- Carries a camera head on one side of a small direct-drive motor. Distances run along the axis from the stator's mounting face, positive toward the head, in mm.
- Two bearings, bore 5, width 3, centres at 0.9 and 7.15. The head-side inner ring, Ø6.2, needs a shoulder at 8.65; its outer ring and shield must stay free.
- The other inner ring ends at −0.6 and is pushed by a wave washer 0.45 high, held by a snap ring 0.35 thick.
- Windings reach 8.5.
- Magnet yoke: bore Ø16, outside Ø17.8, head-side end at 9.7. Its tang, 2.4 wide, must pass through into the head, midway between two of the head's screws.
- Head: face at 10.1, bore Ø7, three M1.4 screws on Ø12.4, 120° apart, heads Ø2.5 × 0.5, put in from the motor's side.
- A plug of 2.2 × 0.8 section and its harness pass along the axis, in a 0.2 liner.
- 50 N across the axis at 20.5.
- 200,000 a year.

Bending decides this part. At the head-side bearing, 50 N × 13.35 mm is 668 N·mm. A disc fixed to a separate shaft would put a joint right there, so I turn shaft and disc in one piece from 7075-T6 bar.

The bore is 3.6 mm, or 3.2 mm inside the liner, and the plug passes lengthwise. With a journal of 4.98 mm the wall is 0.69 mm and the stress 76 MPa. The snap ring's groove is only 0.14 mm deep and lies at the free end, where there is no bending.

A collar of 6.0 mm touches the inner ring alone and holds the disc 0.2 mm off the bearing. The disc is 1.25 mm thick. Its 15.97 mm spigot centres the yoke, and a 6.96 mm pilot centres the head. Screw heads sink 0.45 mm into it, to clear the windings. A slot 2.5 mm wide lets the tang through.

CAD program (CadQuery, mm):

```python
"""Tilt shaft."""

import math
import cadquery as cq

LEAD_IN, SEAT_LEAD_IN = 0.3, 0.12
CLEAR_M14 = 1.6
EDGE_BREAK = 0.15
HUB_L = 0.9
YOKE_STEP = 0.3
YOKE_PLAY = 0.03
TANG_W = 2.4
TANG_PLAY = 0.1
TANG_SLOT_IN = 0.2
DISC_GAP, DISC_T, DISC_LIP, SCREW_SINK = 0.2, 1.25, 0.4, (2.8, 0.45)
WAVE_H = 0.45
CLIP_T = 0.35
GROOVE_W, GROOVE_DEPTH, GROOVE_LAND = 0.4, 0.15, 0.4
SHAFT_PLAY, PILOT_PLAY = 0.02, 0.04
MOTOR_SCREW_ANGLES = (30, 150, 270)

shaft_d, bearing_d, flange_t = 5, 9, 0.6
cable_d = 3.6
tube_z = 8.05
yoke_d, yoke_wall = 17.8, 0.6
lip_d = 17.8
hub_d = 7
disc_screw_r = 6.2

inner_ring_d = shaft_d + 0.3 * (bearing_d - shaft_d)
collar_z = tube_z + flange_t
wave_z = -flange_t - WAVE_H
groove_z = wave_z - CLIP_T
groove_d = shaft_d - 2 * GROOVE_DEPTH
end_z = groove_z - GROOVE_LAND
disc_z = collar_z + DISC_GAP
height = disc_z + DISC_T
spigot_r = yoke_d / 2 - yoke_wall - YOKE_STEP


def polar(r, angle):
    return r * math.cos(math.radians(angle)), r * math.sin(math.radians(angle))


def screw_circle(r):
    return [polar(r, angle) for angle in MOTOR_SCREW_ANGLES]


def shaft_journal_outline():
    """From the free end over the collar to the disc's lip, without the snap ring's groove."""
    journal_r, collar_r = (shaft_d - SHAFT_PLAY) / 2, inner_ring_d / 2 - 0.1
    seat_r, lip_z = spigot_r - YOKE_PLAY / 2, height - DISC_LIP
    return [(journal_r - GROOVE_DEPTH, end_z), (journal_r, end_z + LEAD_IN), (journal_r, collar_z), (collar_r, collar_z), (collar_r, disc_z),
            (seat_r - SEAT_LEAD_IN, disc_z), (seat_r, disc_z + LEAD_IN), (seat_r, lip_z), (lip_d / 2, lip_z), (lip_d / 2, height)]


def shaft_pilot_outline():
    """From the mounting face up to the pilot's end."""
    pilot_r = (hub_d - PILOT_PLAY) / 2
    return [(pilot_r, height), (pilot_r, top_z - LEAD_IN), (pilot_r - LEAD_IN, top_z)]


bore_r, top_z = cable_d / 2, height + HUB_L
bore = [(bore_r + LEAD_IN, top_z), (bore_r, top_z - LEAD_IN), (bore_r, end_z + EDGE_BREAK), (bore_r + EDGE_BREAK, end_z)]
shaft = (
    cq.Workplane("XZ")
    .polyline([*shaft_journal_outline(), *shaft_pilot_outline(), *bore])
    .close()
    .revolve(360, (0, 0, 0), (0, 1, 0))
)

groove = (
    cq.Workplane("XY", origin=(0, 0, groove_z))
    .circle(shaft_d)
    .circle(groove_d / 2)
    .extrude(GROOVE_W)
)

screw_holes = (
    cq.Workplane("XY", origin=(0, 0, disc_z))
    .pushPoints(screw_circle(disc_screw_r))
    .circle(CLEAR_M14 / 2)
    .extrude(DISC_T)
)
screw_sinks = (
    cq.Workplane("XY", origin=(0, 0, disc_z))
    .pushPoints(screw_circle(disc_screw_r))
    .circle(SCREW_SINK[0] / 2)
    .extrude(SCREW_SINK[1])
)

tang_slot = (
    cq.Workplane("XY", origin=(0, spigot_r + 1, disc_z))
    .slot2D(2 * (1 + TANG_SLOT_IN) + TANG_W + TANG_PLAY, TANG_W + TANG_PLAY, 90)
    .extrude(DISC_T)
)

result = shaft.cut(groove).cut(screw_holes).cut(screw_sinks).cut(tang_slot)
```
